This piece takes the torque from a gearmotor's shaft to the plastic rim of a mower's front wheel. The wheel has its own bearings, so no weight comes through here.

Measure from the ends of the rim's four screw bosses. These stand on a 78 mm circle at 45° and take 2.9 mm thread-forming screws from outside. The shaft is 10 mm across and ends at +18 mm; a thicker shoulder stops at -0.3. It carries a DIN 6885 key, 3 x 3 x 16 mm, that ends 0.8 mm short of the shaft's tip.

The wheel's snap-on cap has tabs that reach in to +1.4 mm, with their inner faces on a radius of 43 mm. Over the middle there is room up to +25 mm.

Torque is 1.3 N m running and 2.5 N m peak, in both directions. The space is closed but can be damp. Yearly need: 6,000.

Only torque passes, so the part is a thin flange with a keyed boss, turned from 6061-T6. Aluminium stands damp without a coating.

The flange is 85 mm across, the most that fits inside the cap's tabs with 0.5 mm to spare, and it covers the four screws. It is 3 mm thick. At 2.5 N m each screw sees 2,500/(39 x 4) = 16 N, which thread-forming screws in plastic carry easily.

The boss is 20 mm across and 18 mm long overall, so it covers the key's full length. The key pushes with 2,500/5 = 500 N on about 1.2 x 13 mm, or 32 N/mm². Over the keyway 3.6 mm of wall remains.

The bore is reamed, and the hub slides on to the shaft. The screws in the rim hold it lengthwise, and the 0.3 mm gap at the shoulder keeps it from pushing on the gearmotor.

The model, in CadQuery:

```python
"""Drive hub. It lies along z, with the outer side up; the ends of the rim's screw bosses are at z = 32."""

import math
import cadquery as cq


def circle_of(count, radius, start=45):
    turns = [math.radians(start + 360 * k / count) for k in range(count)]
    return [(radius * math.cos(t), radius * math.sin(t)) for t in turns]


CLEAR = {2.9: 3.3, 3: 3.4, 4: 4.5, 4.2: 4.6, 5: 5.5}
DRIVER_Z = 32
DRIVER_SCREWS = circle_of(4, 39)
DRIVER_T = 3
DRIVER_END = 50
DRIVER_KEYWAY = (3, 6.4)
DRIVE_HUB_TURNED = ((5, DRIVER_Z), (42.5, DRIVER_Z), (42.5, DRIVER_Z + DRIVER_T), (10, DRIVER_Z + DRIVER_T), (10, DRIVER_END - 0.5), (9.5, DRIVER_END), (5, DRIVER_END))


def keyway(width, to):
    """The keyway of a hub to DIN 6885."""
    return cq.Workplane("XY").box(to, width, 300, centered=(False, True, False))


def make_drive_hub():
    """Keyed to the hub motor's shaft and screwed to the rim."""
    screw_holes = (
        cq.Workplane("XY", origin=(0, 0, DRIVER_Z))
        .pushPoints(DRIVER_SCREWS)
        .circle(CLEAR[2.9] / 2)
        .extrude(DRIVER_T)
    )
    return (
        cq.Workplane("XZ")
        .polyline(DRIVE_HUB_TURNED)
        .close()
        .revolve(360, (0, 0, 0), (0, 1, 0))
        .cut(screw_holes)
        .cut(keyway(*DRIVER_KEYWAY))
    )


result = make_drive_hub()
```
